We need the roof of a small folding quadcopter, 200,000 a year. Datum on the centreline: x left, y aft, z up from the ground.

- Body: seam at z 46 along the waist (x ±22, to y 72) and z 38 round the nose (y -62, x ±30). Four 1.7 mm screws from below, faces at (±25, -42.3, 38) and (±10, 62, 44).
- Light band: fills the nose to x ±22, z 45.
- Two arms: axes at (±25, -20.2). A 12.6 mm journal ends at z 48.6 and pushes 7 N sideways in flight. Above it two opposite spring teeth, radius 6.15, to z 50.6, click at 0° (left: 147.5° from x toward y) and 115° outward. Wires leave inboard. Folded, the arms point aft beside the waist; their roots swing under the roof, up to z 45.8. Open, each meets a stop on the body, 4.5 x 3 mm at (±27.4, -35.7), up to z 39.5.
- Sensor head: neck 17.2 mm at (0, 8.6), keyed aft, barbs under z 51.6.
- Power button: 11.1 mm at (0, -17.7), its spring screwed at (0, -31.7, 50.5).

It must look finished and survive a 1 m fall.

The roof is mostly cover, but it also carries two hinges and a socket, so I want a thin skin with strong local features. ABS, injection moulded and painted, gives both in one piece. The skin is about 1 mm; the crowned middle and raised shoulders stiffen it.

Round each journal hangs a 15.2 mm ring with a 12.8 mm bore, which leaves 1.2 mm of wall. Above the bore the ring narrows and has the notches for the teeth, each a little past its stop so that the spring presses the arm home. A 2.8 mm gap on the inboard side lets the wires out, and a short rib braces the ring where the open arm bears.

The neck drops into a 17.4 mm socket whose lower rim, at z 51.6, is the edge that the barbs catch. The four bosses for the body's screws are 3.7 mm with 1.35 mm pilots. All of these features point down and carry draft, so the shell leaves a plain core.

Paint alone would not make the roof look finished. Above their pilots the four bosses are solid for 4 to 8 mm, and they meet the 1 mm skin 4 mm thick; the rings' wall is 2 mm there, and the two bulkheads behind the nose are 1.3 mm. Sink marks would show through the paint. The tool alone will not cure them: to core the pilots on to the skin would take pins 1.35 mm thick and up to 13 mm long, which the melt would bend, and the thin skin freezes before the thick feet, so that packing no longer reaches them. I therefore have the sinks over bosses, rings and bulkheads filled and sanded flat before the roof is painted, with a filler that doesn't attack ABS, and a day after moulding, when the thick feet have all but stopped shrinking. This is handwork on every roof: each minute of it comes to some 3,300 hours a year.

The part in build123d (millimetres):

```python
"""Top shell."""

import math
from functools import cache
from types import SimpleNamespace as Sizes
from build123d import *

SKIN = 1.0
DRAFT = 1.0
RIB_DRAFT = 0.6
PLAY = 0.1
SMALL = Sizes(d=1.4, pilot=1.1, clear=1.6, head=2.7, head_high=1.15, well=3.0, boss=3.2)  # thread-forming screws
LARGE = Sizes(d=1.7, pilot=1.35, clear=1.9, head=3.2, head_high=1.4, well=3.5, boss=3.7)
BELLY_SEAM = 22.5
NOSE_SEAM = 38.0
TOP_SEAM = 46.0
WAIST = 22.0
TAIL_Y = 72.0
SLOT_X = 14.4
SLOT_EDGE, SLOT_BACK = (31.0, -36.3), (SLOT_X, -29.2)
NOSE = [(0, -64, 88), (26.4, -58.8, 8), (30.4, -42, 40)]
SHOULDER = [(32.9, -19, 40), (32.6, -11.5, 5)]
SHELL_PLAN = [*NOSE, *SHOULDER, (WAIST, 2, 3), (WAIST, TAIL_Y, 4)]
SCOOP_Z, SCOOP_PLAN = (48.5, 60), [*NOSE, *SHOULDER, (16.5, 9, 3), (16.5, 66.5, 4)]
ROOF = [  # y, crown z, crease x and z, shoulder z halfway out and at ROOF_X
    (-66, 44.4, 17.0, 44.1, 44.0, 43.8), (-57, 48.6, 17.5, 48.0, 47.9, 47.3), (-48, 51.6, 18.2, 50.5, 51.0, 50.3), (-39, 53.6, 19.2, 52.3, 53.3, 52.3),
    (-30, 54.9, 21.0, 53.2, 54.2, 52.6), (-21, 55.8, 23.0, 53.1, 53.4, 51.1), (-12, 56.4, 24.5, 52.2, 51.2, 48.4), (-3, 56.8, 25.0, 51.6, 49.6, 47.0),
    (6, 57.1, 25.0, 51.6, 49.4, 46.8), (15, 57.3, 25.0, 51.9, 49.5, 46.8), (24, 57.3, 25.0, 52.1, 49.7, 46.8), (33, 57.2, 25.0, 52.1, 49.7, 46.8),
    (42, 56.8, 25.0, 51.9, 49.5, 46.5), (51, 56.1, 25.0, 51.5, 49.1, 46.1), (60, 55.0, 25.0, 50.8, 48.5, 45.5), (69, 53.5, 25.0, 49.7, 47.5, 44.6), (78, 51.4, 25.0, 48.0, 45.9, 43.2)]
ROOF_X, ROOF_EDGE = 34.0, Sizes(r=1.6, stations=40)
SHELL_SCREWS = [(25, -42.3, NOSE_SEAM), (10, 62, 44.0)]  # x, y, z of the boss's face
BAND = Sizes(x=24.3, low=36.7, high=46.0, window=22.1, window_top=45.1, back=-58.3, screw=6.0, post=10.5, proud=1.45, socket=1.1, panel=0.7)
BUTTON = Sizes(y=-17.7, d=11.2, tab=14.0, tab_wide=4.4, tab_t=1.2, tab_z=49.3, gap=0.3, travel=0.25)
HINGE = Sizes(pin=5.6, pin_high=3.0, sleeve=8.0, collar=13.0, journal=12.6, well=10.4, detent=11.3, bias=0.07, ring=15.2, wire_gap=2.8, brace=3.0)
DISC = Sizes(d=10.2, high=8.6, plate=1.6, wires=2.4, chimney=4.0, screw=3.45, peg=1.8, peg_at=3.1, finger=((3.4, 5.3), (3.7, 4.5)), tooth=6.15, tooth_high=1.8, tip=0.3, lead_in=(0.3, 0.4), flank=55, ramp=30, preload=0.15)
DISC_SUNK = DISC.high - DISC.tooth_high - 2 * PLAY  # below the journal's rim
FRONT = Sizes(
    name="front", pivot=(25.0, -20.2), way=1, opens=115, motor=(10.0, 86.7), cant=3.5, seat=46.6, hub_turn=-12, blade_turn=(-9.3, -2.8),
    inner=1.0, outer=11.6, seam=41.0, tip=50.0, mid=40.9, root=(36.7, 45.8), knuckle=(32.9, 49.5), beam=(35.2, 44.4), cup=(35.2, 50.2), sole=34.7, ring=TOP_SEAM, journal=48.6,
    steps=((15.0, 17.0), (15.8, 19.6)), heel=[(1.0, 16, 8), (-7.2, 4, 7), (-7.2, -7.3, 7), (7.6, -8.6, 6), (11.6, -2.5, 3)], screws=(5.0, 10.5),
    open_stop=(6.5, 11.0), folded_stop=(11.5, 13.2), stop_z=39.5)
REAR = Sizes(
    name="rear", pivot=(29.6, 57.0), way=-1, opens=125, motor=(5.4, 89.4), cant=0, seat=11.5, hub_turn=2, blade_turn=(-4.7, 0.0),
    inner=-1.9, outer=8.7, seam=36.0, tip=45.5, mid=12.0, root=(7.3, 18.7), knuckle=(3.8, 20.9), beam=(5.8, 14.7), cup=(3.0, 15.2), sole=7.3, ring=BELLY_SEAM, journal=24.5,
    steps=((12.0, 13.5), (14.0, 16.0)), heel=[(-1.9, 9.5, 5), (-6.8, 3.2, 6.5), (-6.8, -6.8, 6.7), (6.7, -6.8, 6.8), (8.7, 28, 200)], screws=(2.9, 8.8),
    open_stop=(6.5, 9.3), folded_stop=(12.4, 13.8), stop_z=12.0)
FRONT.disc, REAR.disc = FRONT.journal - DISC_SUNK, REAR.journal - DISC_SUNK
ARM_DRAFT = 1.5
TURRET = Sizes(mid=68.9, x=13.0, z=8.9, r=5.0, front=-7.0, collar=0.8, back=27.0, step=0.45, port_y=9.5, boss_x=17.3, boss_y=(1.6, 13.6), boss_z=3.5, ring=5.6, port=3.2,
               axis_y=8.6, neck=17.2, neck_low=49.3, dome=5.0, dome_top=79.7, board_z=65.3, face=(11.1, 7.1, 3.6), block=(11.8, 8.8, 17.0))
COLLAR_Z = 51.6
NECK_KEY = 1.2


def outline(points, inset=0.0, level=0.0, on=Plane.XY):
    """The face within anticlockwise points (x, y, corner radius), moved in by inset."""
    corners, ends = [Vector(p[0], p[1], level) for p in points], []
    for k, here in enumerate(corners):
        a, b = (here - corners[k - 1]).normalized(), (corners[(k + 1) % len(corners)] - here).normalized()
        turn = math.atan2(a.cross(b).Z, a.dot(b))
        inward = (Vector(-a.Y, a.X) + Vector(-b.Y, b.X)).normalized()
        here += inward * (inset / math.cos(turn / 2))
        r = points[k][2] if len(points[k]) > 2 else 0
        r = r and max(r - math.copysign(1, turn) * inset, 0.15)
        run = r * abs(math.tan(turn / 2))
        ends.append((here - a * run, here + inward * math.copysign(r / math.cos(turn / 2) - r, turn), here + b * run, r))
    edges = []
    for (start, middle, end, r), following in zip(ends, ends[1:] + ends[:1]):
        edges += [Edge.make_three_point_arc(start, middle, end)] if r else []
        edges += [Edge.make_line(end, following[0])] if (following[0] - end).length > 1e-4 else []
    return Face(Wire(edges)).transform_shape(on.reverse_transform)


def whole(half):
    """A left half outline and its mirror image."""
    return [*half, *((-p[0], *p[1:]) for p in reversed(half) if p[0])]


def oblong(x0, x1, y0, y1, r=0.0):
    (x0, x1), (y0, y1) = sorted((x0, x1)), sorted((y0, y1))
    return [(x0, y0, r), (x1, y0, r), (x1, y1, r), (x0, y1, r)]


def lean(height, draft=DRAFT):
    return abs(height) * math.tan(math.radians(draft))


def blend(levels, on=Plane.XY):
    """A ruled solid through levels (height, points, inset)."""
    return Solid.make_loft([outline(points, inset, level, on).outer_wire() for level, points, inset in levels], ruled=True)


def pad(points, root, tip, inset=0.0, draft=DRAFT, edge=0.0, on=Plane.XY):
    """An extrusion that narrows by its draft from root to tip, with a chamfer round the tip."""
    if not draft and not edge:
        return Solid.extrude(outline(points, inset, root, on), on.z_dir * (tip - root))
    knee, less = tip - math.copysign(edge, tip - root), inset + lean(tip - root, draft)
    return blend([(root, points, inset), (knee, points, less)] + [(tip, points, less + edge)] * bool(edge), on)


def block(x0, x1, y0, y1, z0, z1):
    return pad(oblong(x0, x1, y0, y1), z0, z1, draft=0)


def turned(profile, at=(0, 0), on=Plane.XY):
    """A solid of revolution from (radius, height, corner radius), about the normal of a plane."""
    return Solid.revolve(outline(profile, on=Plane.XZ), 360, Axis.Z).moved(on.location * Pos(*at[:2]))


def post(at, d, root, tip, draft=RIB_DRAFT, on=Plane.XY):
    """A round boss, or the core pin of a hole: d at its tip, wider toward its root."""
    return turned([(0, root), (d / 2 + lean(tip - root, draft), root), (d / 2, tip), (0, tip)], at, on)


def rod(at, d, root, tip, on=Plane.XY):
    return post(at, d, root, tip, 0, on)


def pilot(at, screw, mouth, floor, on=Plane.XY, draft=0.0):
    """The cored hole for a thread-forming screw, with its lead-in."""
    way, r = math.copysign(1, floor - mouth), screw.pilot / 2
    return turned([(0, mouth - way * 0.1), (r + 0.35, mouth - way * 0.1), (r, mouth + way * 0.25), (r - lean(floor - mouth, draft), floor), (0, floor)], at, on)


def rib(a, b, root, tip, thick=1.0, on=Plane.XY):
    """A straight rib from a to b, of that thickness at its tip."""
    a, b = Vector(*a[:2]), Vector(*b[:2])
    side = (b - a).normalized().cross(Vector(0, 0, 1)) * (thick / 2)
    return pad([(p.X, p.Y) for p in (a + side, b + side, b - side, a - side)], root, tip, -lean(tip - root, RIB_DRAFT), RIB_DRAFT, on=on)


def polar(r, angle, at=(0, 0)):
    return at[0] + r * math.cos(math.radians(angle)), at[1] + r * math.sin(math.radians(angle))


def swung(points, angle):
    """Points (x, y, corner radius), turned anticlockwise about the origin."""
    return [(*polar(x, angle, polar(y, angle + 90)), *r) for x, y, *r in points]


def both(*shapes):
    """Features of the left side and their mirror images."""
    return [*shapes, *(s.mirror(Plane.YZ) for s in shapes)]


def join(*shapes):
    add(list(shapes))


def cut(*shapes):
    add(list(shapes), mode=Mode.SUBTRACT)


def common(a, b):
    return Compound(a.intersect(b).solids())


@cache
def roof(drop=0.0):
    """All that lies under the roof: a crowned middle and two raised shoulders, with a crease between them."""
    sections = []
    for y, crown, crease_x, crease_z, halfway, rim in ROOF:
        at = lambda x, z: Vector(x, y, z - drop)
        middle = [at(k * crease_x / 2, crown - (crown - crease_z) * (0, 0.2, 1)[abs(k)]) for k in range(-2, 3)]
        shoulder = lambda s: [at(s * crease_x, crease_z), at(s * (crease_x + ROOF_X) / 2, halfway), at(s * ROOF_X, rim)]
        under = [at(ROOF_X, rim), Vector(ROOF_X, y, 30), Vector(-ROOF_X, y, 30), at(-ROOF_X, rim)]
        curves = [Edge.make_spline(p, parameters=list(range(len(p)))) for p in (shoulder(-1)[::-1], middle, shoulder(1))]
        sections.append(Wire(curves + [Edge.make_line(a, b) for a, b in zip(under, under[1:])]))
    return Solid.make_loft(sections)


@cache
def shell_form(inset=0.0):
    """The top shell's outer form, or the room within it."""
    low = NOSE_SEAM - 2
    sides = blend([(z, whole(plan), inset * (1.15 if z > NOSE_SEAM else 1) + math.copysign(lean(z - NOSE_SEAM), z - NOSE_SEAM)) for z, plan in ((low, SHELL_PLAN), (SCOOP_Z[0], SHELL_PLAN), (SCOOP_Z[1], SCOOP_PLAN))])
    return common(sides, roof(inset * 1.1))


def roof_edge():
    """What is rounded off between the roof and the sides, from one shoulder round the nose to the other."""
    plan = outline(whole([*NOSE, *SHOULDER[:1], (*SHOULDER[1][:2], 0)])).outer_wire()
    rim = Wire([e for e in plan.edges() if (e @ 0.5).Y < SHOULDER[1][1] - 0.1])
    height = lambda p: roof().find_intersection_points(Axis((p.X, p.Y, 70), (0, 0, -1)))[0][0].Z
    sections = []
    for k in range(ROOF_EDGE.stations + 1):
        at, out = rim @ (k / ROOF_EDGE.stations), (rim % (k / ROOF_EDGE.stations)).cross(Vector(0, 0, 1))
        out *= math.copysign(1, out.dot(at - Vector(0, -30)))
        top, clear = height(at), 0.6 * (k in (0, ROOF_EDGE.stations))
        r = min(ROOF_EDGE.r, top - BAND.window_top - 0.2)
        point = lambda across, z: at + out * (across + clear - lean(top - NOSE_SEAM)) + Vector(0, 0, z + clear)
        a, m, b, c = point(-r, height(at - out * r) + 0.1), point(-r / 4, height(at - out * r / 2) - r / 4), point(0.1, top - r), point(1, top + 1.5)
        sections.append(Wire([Edge.make_spline([a, m, b], parameters=[0, 1, 2]), Edge.make_line(b, c), Edge.make_line(c, a)]))
    return Solid.make_loft(sections)


def about_hinge(arm, points):
    """An outline in the left arm's own frame, as it lies in the product."""
    return [(arm.pivot[0] + v, arm.pivot[1] + arm.way * u, *r) for v, u, *r in points][::arm.way]


def along_open(arm, r):
    """The point so far from the left hinge toward the open arm's motor."""
    return about_hinge(arm, [polar(r, math.degrees(math.atan2(*arm.motor[::-1])) - arm.opens)])[0]


def tooth_plan(grown=0.0, ramp=DISC.flank, foot=DISC.d / 2 - 0.3):
    """A tooth that points along +x, or its notch, whose clockwise flank may be a gentler ramp."""
    steep, gentle, centre = math.radians(DISC.flank), math.radians(ramp), DISC.tooth - DISC.tip
    across = lambda x, slope: (DISC.tip + grown - (x - centre) * math.cos(slope)) / math.sin(slope)
    apex = centre + (DISC.tip + grown) * (math.sin(steep) + math.sin(gentle)) / math.sin(steep + gentle)
    return [(foot, -across(foot, gentle)), (apex, across(apex, steep), DISC.tip + grown), (foot, across(foot, steep))]


def hinge_ring(arm, root, tip):
    """The ring round an arm's journal and disc, with a gap for the wires, a brace where the open arm bears, and the detent's notches.
    Each notch lies a little past its stop, so that the teeth stand on its flank and press the arm home."""
    (x, y), shoulder, grown = arm.pivot, arm.journal + PLAY, 0.08
    lead = math.degrees((DISC.preload / math.tan(math.radians(DISC.flank)) + grown / math.sin(math.radians(DISC.flank))) / (HINGE.detent / 2))
    ends = ((tooth_plan(grown, DISC.ramp), 2 * lead), (tooth_plan(grown), -arm.opens - lead))
    notches = [pad(about_hinge(arm, swung(plan, disc_turn(arm) + side + turn)), shoulder - 0.1, arm.disc + DISC.high + 0.3, draft=RIB_DRAFT) for side in (0, 180) for plan, turn in ends]
    bore = post(arm.pivot, HINGE.detent - 2 * lean(root + 1 - shoulder, RIB_DRAFT), tip - 1, root + 1)
    gap = pad(oblong(x - HINGE.ring / 2 - 1, x - 3, y - HINGE.wire_gap / 2, y + HINGE.wire_gap / 2), tip - 0.1, root + 1)
    brace = rib(along_open(arm, 0.6 - HINGE.ring / 2), along_open(arm, -HINGE.ring / 2 - HINGE.brace), root, tip + 0.5)
    return post(arm.pivot, HINGE.ring, root, tip).fuse(brace).cut(bore, gap, *notches)


def journal_seat(arm):
    """The plain bore below the notches; its shoulder takes the arm's lift."""
    r, mouth, shoulder = HINGE.journal / 2 + PLAY, arm.ring - 0.05, arm.journal + PLAY
    return turned([(0, mouth), (r + 0.3, mouth), (r + lean(shoulder - mouth - 0.3, RIB_DRAFT), mouth + 0.3), (r, shoulder), (0, shoulder)], along_open(arm, HINGE.bias))


def flank(arm, u, side, away=0.0):
    """A point beside the outer (side 1) or inner (side -1) flank of an arm's root, at the height of its stops."""
    plan = arm_plan(arm)
    crossings = [a[0] + (b[0] - a[0]) * (u - a[1]) / (b[1] - a[1]) for a, b in zip(plan, plan[1:] + plan[:1]) if (a[1] - u) * (b[1] - u) < 0]
    return max(crossings, key=lambda v: side * v) + side * (away - lean(arm.mid - arm.stop_z, ARM_DRAFT)), u


def arm_stop(arm, opened, deep, root, tip, grown=0.0):
    """The block that the flank of the open or the folded arm meets."""
    side, span = (1, arm.open_stop) if opened else (-1, arm.folded_stop)
    a, b = (Vector(flank(arm, u, side)) for u in span[::side])
    back = (b - a).normalized().cross(Vector(0, 0, 1)) * deep
    plan = swung([(p.X, p.Y) for p in (a, a + back, b + back, b)], -arm.opens * opened)
    return pad(about_hinge(arm, plan), root, tip, 0.02 - grown - lean(arm.stop_z - root, RIB_DRAFT), RIB_DRAFT)


def neck_key(root, tip, grown=0.0):
    """The key behind the turret's neck, which keeps it from turning on its plug and from going in backward."""
    back = TURRET.axis_y + TURRET.neck / 2
    return pad(oblong(-NECK_KEY / 2, NECK_KEY / 2, back - 0.6, back + NECK_KEY), root, tip, -grown - lean(tip - root, RIB_DRAFT), RIB_DRAFT)


def arm_slot(reach):
    """What the top shell leaves open over the folded front arms."""
    return blend([(NOSE_SEAM - 1, oblong(-reach, reach, SLOT_EDGE[1] - 0.1, 2 * reach), 0), (TOP_SEAM, oblong(-reach, reach, SLOT_EDGE[1] + 0.1, 2 * reach), 0)])


def band_window():
    return pad(oblong(-BAND.window, BAND.window, -70, -55), NOSE_SEAM - 1, BAND.window_top, -0.15)


def arm_plan(arm):
    r = (arm.outer - arm.inner) / 2 - 0.02
    return [(arm.outer, arm.tip, r), (arm.inner, arm.tip, r), *arm.heel]


def disc_turn(arm):
    """So that the teeth pass on either side of the ring's gap."""
    return 90 + arm.opens / 2


inside, axis = shell_form(SKIN / 2), (0, TURRET.axis_y)
with BuildPart() as shell:
    add(shell_form())
    cut(shell_form(SKIN), block(-40, 40, -70, 80, 30, NOSE_SEAM))
    cut(arm_slot(40))
    cut(band_window())
    cut(roof_edge())
    x, y = SLOT_EDGE
    bulkhead = rib((x, y - 0.75), (SLOT_X + 1, SLOT_BACK[1] - 1.15), 58, NOSE_SEAM + 0.1).cut(arm_stop(FRONT, True, 3.0, NOSE_SEAM - 1, FRONT.stop_z + 0.3, 0.2))
    fittings = [hinge_ring(FRONT, 58, TOP_SEAM + 0.05), bulkhead]
    fittings += [post(at, LARGE.boss, 58, at[2]) for at in SHELL_SCREWS]
    fittings = both(*fittings) + [post(axis, TURRET.neck + 2.4, 58, COLLAR_Z), neck_key(58, COLLAR_Z, 1.2), post((0, BUTTON.y - BUTTON.tab), SMALL.boss + 0.6, 58, BUTTON.tab_z + BUTTON.tab_t)]
    # the sinks that these leave in the outer face are filled and sanded flat before painting
    join(*(common(f, inside) for f in fittings))
    cut(*both(journal_seat(FRONT), *(pilot(at, LARGE, at[2], at[2] + 5.4, draft=RIB_DRAFT) for at in SHELL_SCREWS)))
    cut(post(axis, TURRET.neck + 2 * PLAY, 60, COLLAR_Z - 0.1), neck_key(60, COLLAR_Z - 0.1, 0.15), rod((0, BUTTON.y), BUTTON.d + 0.6, 52, 60))
    cut(pilot((0, BUTTON.y - BUTTON.tab), SMALL, BUTTON.tab_z + BUTTON.tab_t, BUTTON.tab_z + 4.5))

result = shell.part
```
